The nose wheel of an 86 kg unmanned aircraft hangs on a round shaft that slides 25 mm up against a coil spring. This part passes the spring's force to the shaft.

- Shaft: chromed steel, 15.95 mm in diameter; it may be cross-drilled.
- Spring: 32 mm outside, 4.5 mm wire, flat ground ends. It stands on top of the part.
- Below, when the strut is extended, the part comes to rest on a plastic bush flange, 24 mm in diameter.
- Force: 175 N extended, 720 N at full travel, along the shaft.
- Room: 24 mm from the shaft's axis to the frame behind, and 15 mm along the shaft.
- It must not slip or work loose on rough ground, and must come off for service.
- Outdoors, with rain and grit. 40 a year.

The part is a ring with a spigot, so it is turned off 6061-T6 bar, reamed and anodised. Its bore is 16 mm, which slides over the shaft with 0.05 mm to spare. The outside is 34 mm, so the whole 32 mm spring end is supported with 1 mm round it while it stands central, and the frame stays 7 mm away. A plain ring doesn't keep it central: the spring is 23 mm inside, so it can shift 3.5 mm until it rubs on the shaft, and its end then overhangs the ring by 2.5 mm. So the ring has a spigot on top, 22 mm in diameter and 3 mm high, which leaves the spring 0.5 mm of play all round. Its end then stays on the ring, and the part just fits the 15 mm of room along the shaft.

A clamping screw could creep under repeated blows. A 4 mm cross hole for a pin holds by shape instead, and the pin can be driven out again. A 30 mm pin bears on 14 mm of wall in all. At 720 N that is 720 / (4 × 14) = 13 MPa, which is little for this alloy.

The ring is 12 mm long without its spigot. With the hole at half that height, 4 mm of metal remains above and below it. Both outer edges and the spigot's top edge have a 0.3 mm chamfer.

The part in OpenSCAD (millimetres):

```openscad
// Spring collar.

$fn = 96;

SHAFT_D = 16;
COLLAR_D = 34;
COLLAR_T = 12;
SPIGOT_D = 22;  // centres the spring, which is 23 mm inside
SPIGOT_H = 3;
HOLE_D = 4;
CHAMFER = 0.3;
eps = 0.01;

module spacer(outside, bore, length) {
    r = outside / 2;
    rotate_extrude()
        polygon([
            [bore / 2, 0],
            [r - CHAMFER, 0],
            [r, CHAMFER],
            [r, length - CHAMFER],
            [r - CHAMFER, length],
            [bore / 2, length]
        ]);
}

difference() {
    union() {
        spacer(COLLAR_D, SHAFT_D, COLLAR_T);
        spacer(SPIGOT_D, SHAFT_D, COLLAR_T + SPIGOT_H);  // its lower part lies within the ring
    }
    translate([0, 0, COLLAR_T / 2])
        rotate([0, 90, 0])
            cylinder(d = HOLE_D, h = COLLAR_D + 2 * eps, center = true);
}
```
